Carry an encoder magnet on a gear that turns at 5/6 of a motor's speed, up to 1,000 rpm, with no load but its own bearing. Depths count from the front face of the joint's housing.

The driving pinion has 40 teeth, module 0.4, 20°, lies 17.6 mm away and covers 25.7 to 27.5. The rotor's flat back turns at 25.7, so keep clear of it. The wheel's ball bearing has a bore of 8 mm and an inner ring from 27.5 to 30; a fixed plate surrounds it from 28 rearward. The magnet, Ø6 × 2.5, must lie on the axis from 28.1 to 30.6, facing a circuit board at 31. No magnetic metal may come near it. Backlash may be 0.16 mm in all. The joint warms up in use, and the magnet must stay centred. One per joint, 1,500 a year.

A speed of 5/6 takes 40 × 6/5 = 48 teeth, with tips on Ø20. I mould it in PBT-GF30: it is not magnetic, hardly swells with moisture and stays stiff when warm, which keeps the magnet centred.

Magnet and bearing overlap in depth, so the hub fits inside the bearing and the magnet inside the hub. The hub is Ø7.9, bonded in the 8 mm bore, with a Ø6.1 pocket and 0.9 mm of wall between. A Ø9 shoulder stops against the inner ring only. A Ø5 hole runs through the middle, which leaves the magnet a narrow ledge to rest on and avoids a thick lump of plastic.

The gear rim is 1.3 mm wide and starts 0.5 mm from the rotor. The web inside it is 0.9 mm, close to the hub's wall, so the part cools evenly. Inner corners have 0.3 mm fillets, but the two at the hub's foot and in the magnet's pocket have only 0.1 mm. The bearing ring and the magnet have edges broken by only about 0.15 mm, so on 0.3 mm fillets each would ride about 0.02 mm off its seat. The mould parts at the flat front face and is fed at the hub.

CAD program (build123d, mm):

```python
"""Counting wheel."""

import math
from build123d import *

BODY_Z = 31
EDGE = 0.3  # broken edges and lead-ins
WHEEL_BEARING = (8, 12, 2.5)  # MR128, ceramic: steel rings would short the magnet inside them
MODULE = 0.4
PRESSURE_ANGLE = 20
PLATE_FLOOR_Z = 30.5
WHEEL_TEETH = 48
COUNT_BACKLASH = 0.16
COUNT_DEDENDUM = 1.5
WHEEL_Z, WHEEL_WEB_Z, WHEEL_BACK_Z, WHEEL_RIM_D, WHEEL_SHOULDER_D, WHEEL_CORE_D = 26.2, 27.1, 27.5, 15.6, 9, 5
WHEEL_BEARING_Z = 27.5
MOULD_PLAY, MOULD_FILLET = 0.1, 0.3  # the play, on a diameter, is filled with adhesive
SEAT_FILLET = 0.1  # clears the 0.15 broken edges of bearing ring and magnet, so that both reach their seats
SENSOR_MAGNET_D, SENSOR_MAGNET_T, SENSOR_GAP = 6, 2.5, 0.4  # the magnet turns this far from the board, and a sensor chip on the board's far side reads it
SENSOR_MAGNET_Z, MAGNET_POCKET_D = BODY_Z - SENSOR_GAP - SENSOR_MAGNET_T, SENSOR_MAGNET_D + MOULD_PLAY
UP = (Align.CENTER, Align.CENTER, Align.MIN)


def polar(r, angle):
    return r * math.cos(math.radians(angle)), r * math.sin(math.radians(angle))


def chamfered(outline):
    """The (radius, depth) corners of a turned outline, with its chamfers cut."""
    corners = [Vector(p[0] / 2, p[1]) for p in outline]
    points = []
    for k, (p, corner) in enumerate(zip(outline, corners)):
        if len(p) == 2:
            points.append(corner)
        else:
            points += [corner + (corners[n % len(corners)] - corner).normalized() * p[2] for n in (k - 1, k + 1)]
    return [(p.X, p.Y) for p in points]


def half_section(outline):
    with BuildSketch(Plane.XZ) as section:
        with BuildLine():
            Polyline(chamfered(outline), close=True)
        make_face()
    return section.sketch


def gear_outline(teeth, thinner, addendum=1.0, dedendum=1.25):
    """Involute teeth, the first one on +X, each thinner by so much at the pitch circle."""
    alpha = math.radians(PRESSURE_ANGLE)
    pitch = MODULE * teeth / 2
    base, tip, root = pitch * math.cos(alpha), pitch + MODULE * addendum, pitch - MODULE * dedendum
    thick = MODULE * math.pi / 2 - thinner

    def half(r):
        roll = math.acos(min(base / r, 1))
        return math.degrees(thick / (2 * pitch) + math.tan(alpha) - alpha - math.tan(roll) + roll)

    foot, step = root + MODULE / 4, 360 / teeth  # below the foot the root is rounded
    start = max(base, foot)
    radii = [start + (tip - start) * share for share in (0, 0.12, 0.35, 0.65, 1)]
    with BuildSketch() as gear:
        with BuildLine():
            for k in range(teeth):
                a = k * step
                for side in (-1, 1):
                    Spline([polar(r, a + side * half(r)) for r in radii])
                    if start > foot:
                        Line(polar(foot, a + side * half(start)), polar(start, a + side * half(start)))
                ThreePointArc(polar(tip, a - half(tip)), polar(tip, a), polar(tip, a + half(tip)))
                ThreePointArc(polar(foot, a + half(start)), polar(root, a + step / 2), polar(foot, a + step - half(start)))
        make_face()
    return gear.sketch


hub = WHEEL_BEARING[0] - MOULD_PLAY
with BuildPart() as wheel:
    extrude(Plane.XY.offset(WHEEL_Z) * gear_outline(WHEEL_TEETH, COUNT_BACKLASH / 2, dedendum=COUNT_DEDENDUM), WHEEL_BACK_Z - WHEEL_Z, dir=(0, 0, 1))
    with Locations((0, 0, WHEEL_WEB_Z)):
        Cylinder(WHEEL_RIM_D / 2, WHEEL_BACK_Z, align=UP, mode=Mode.SUBTRACT)
    revolve(half_section([(0, WHEEL_WEB_Z), (WHEEL_SHOULDER_D, WHEEL_WEB_Z), (WHEEL_SHOULDER_D, WHEEL_BEARING_Z), (hub, WHEEL_BEARING_Z), (hub, PLATE_FLOOR_Z, EDGE),
                          (MAGNET_POCKET_D, PLATE_FLOOR_Z, 0.2), (MAGNET_POCKET_D, SENSOR_MAGNET_Z), (0, SENSOR_MAGNET_Z)]), Axis.Z)
    Cylinder(WHEEL_CORE_D / 2, BODY_Z, align=UP, mode=Mode.SUBTRACT)
    def inside_rim():
        """The flat faces inside the gear's rim, from the front: web, shoulder and the pocket's floor."""
        return wheel.faces().filter_by(Plane.XY).filter_by(lambda face: face.bounding_box().size.X < WHEEL_RIM_D + 1).sort_by(Axis.Z)[:3]

    fillet(inside_rim()[0].edges(), MOULD_FILLET)
    _, shoulder, floor = inside_rim()
    fillet([*shoulder.inner_wires().edges(), *floor.outer_wire().edges()], SEAT_FILLET)

result = wheel.part
```
